- Takes the current from a clamped wire to the bimetal of a 16 A breaker pole, and carries the bimetal.
- Datum: the clamping screw's axis and its tip, which presses backwards on this part. "In" means away from the wire's mouth.
- Clamp: a cage 8.8 mm wide inside and 8.4 mm long, centred on the screw, pulls the wire against this part's back with about 3,000 N. The wire enters along the part.
- Mouth: the case's outer face is 8.5 mm out. Live metal should stay 4 mm from it.
- Bimetal: 7.5 mm wide, its face 14.8 mm in, welded from 16 to 21 mm behind the datum. It extends forward from there, and its tip bends up to 1.7 mm towards the mouth.
- Calibration: an M3 screw, 7.8 mm behind the datum, pushes inwards from a nut 9.25 mm in. It must tilt the bimetal and leave it there.
- The case can grip the part down to 3.6 mm behind the datum.
- 1,200,000 a year.

One strip of copper, 1.2 x 8 mm, does three jobs: clamping tongue, conductor and adjustable bracket. About 30 mm of it lies in the current's path: 0.0175 x 0.03 / 9.6 = 0.055 milliohm, or 0.014 W at 16 A.

The tongue lies between screw and wire, so the 3,000 N passes straight through its thickness. Three grooves across its back, 0.2 mm deep, grip the wire. It ends 1 mm beyond the cage and 3.3 mm inside the mouth. That misses the 4 mm, but a tongue 0.7 mm shorter would barely cover the cage.

Behind the case's grip the strip turns back as a free bracket. The calibration screw bends it and the bimetal tilts with it. The bracket stands 3.95 mm from the bimetal, which bends towards it, and steps in only at the weld.

It is stamped, with bends of 1.2 mm inside radius, one thickness, and tinned. The 1.5 mm hole is for the die's pilot pin.

The part in OpenSCAD (millimetres):

```openscad
// Upper terminal, drawn in its place in the pole: X points out towards the wire's mouth, Y forward, Z across the strip from its middle.
// The brief's datum, the clamping screw's axis and tip, lies at X = 81.5, Y = 24.

$fn = 96;
eps = 0.01;

HEIGHT = 90;
SCREW_ROW = 8.5;
ROWS = [SCREW_ROW, HEIGHT - SCREW_ROW];
MOUTH_FRONT = 24;
STRIP_T = 1.2;
STRIP_W = 8;
TONGUE_END = 3.3;
// across the tongue: places; width, depth, length
SERRATIONS = [-2.5, 0, 2.5];
SERRATION = [0.6, 0.2, 6];
TONGUE = MOUTH_FRONT - STRIP_T;
TONGUE_Y = TONGUE + STRIP_T / 2;
BIMETAL_X = 66.35;
BIMETAL_T = 0.7;
BIMETAL_FOOT = 3;
BIMETAL_ROOT = 8;
BRACKET_X = 71.25;
WELD_OUT = BIMETAL_X + (BIMETAL_T + STRIP_T) / 2;
UPPER_PATH = [
    [HEIGHT - TONGUE_END, TONGUE_Y],
    [BRACKET_X, TONGUE_Y],
    [BRACKET_X, 13],
    [WELD_OUT, BIMETAL_ROOT],
    [WELD_OUT, BIMETAL_FOOT]
];
UPPER_PILOT = [75.2, TONGUE_Y];
PILOT_D = 1.5;

row = ROWS[1];
pilot = UPPER_PILOT;

function heading(a, b) = atan2(b[1] - a[1], b[0] - a[0]);
function along(h) = [cos(h), sin(h)];
function left(h) = [-sin(h), cos(h)];

// One bend from a over the corner p to b, at a distance d left of the centre line.
function bend(a, p, b, r, d) =
    let (
        h = heading(a, p),
        turn = (heading(p, b) - h + 540) % 360 - 180,
        s = sign(turn),
        centre = p - r * tan(abs(turn) / 2) * along(h) + s * r * left(h),
        n = ceil($fn * abs(turn) / 360)
    )
    [for (i = [0 : n]) centre + (d - s * r) * left(h + turn * i / n)];

// One side of the strip, at a distance d left of the centre line.
function side(path, r, d) =
    let (n = len(path) - 1)
    [
        path[0] + d * left(heading(path[0], path[1])),
        for (i = [1 : n - 1]) each bend(path[i - 1], path[i], path[i + 1], r, d),
        path[n] + d * left(heading(path[n - 1], path[n]))
    ];

// The edge of a strip that is bent along a centre line.
module band(path, thick, inside) {
    r = inside + thick / 2;
    one = side(path, r, thick / 2);
    other = side(path, r, -thick / 2);
    polygon(concat(one, [for (i = [len(other) - 1 : -1 : 0]) other[i]]));
}

module make_strip(path, thick, inside, width) {
    linear_extrude(height = width, center = true)
        band(path, thick, inside);
}

difference() {
    make_strip(UPPER_PATH, STRIP_T, STRIP_T, STRIP_W);

    for (x = SERRATIONS)
        translate([row + x - SERRATION[0] / 2, TONGUE - eps, -SERRATION[2] / 2])
            cube([SERRATION[0], SERRATION[1] + eps, SERRATION[2]]);

    translate([pilot[0], pilot[1], 0])
        rotate([90, 0, 0])
            cylinder(d = PILOT_D, h = STRIP_T + 2 * eps, center = true);
}
```
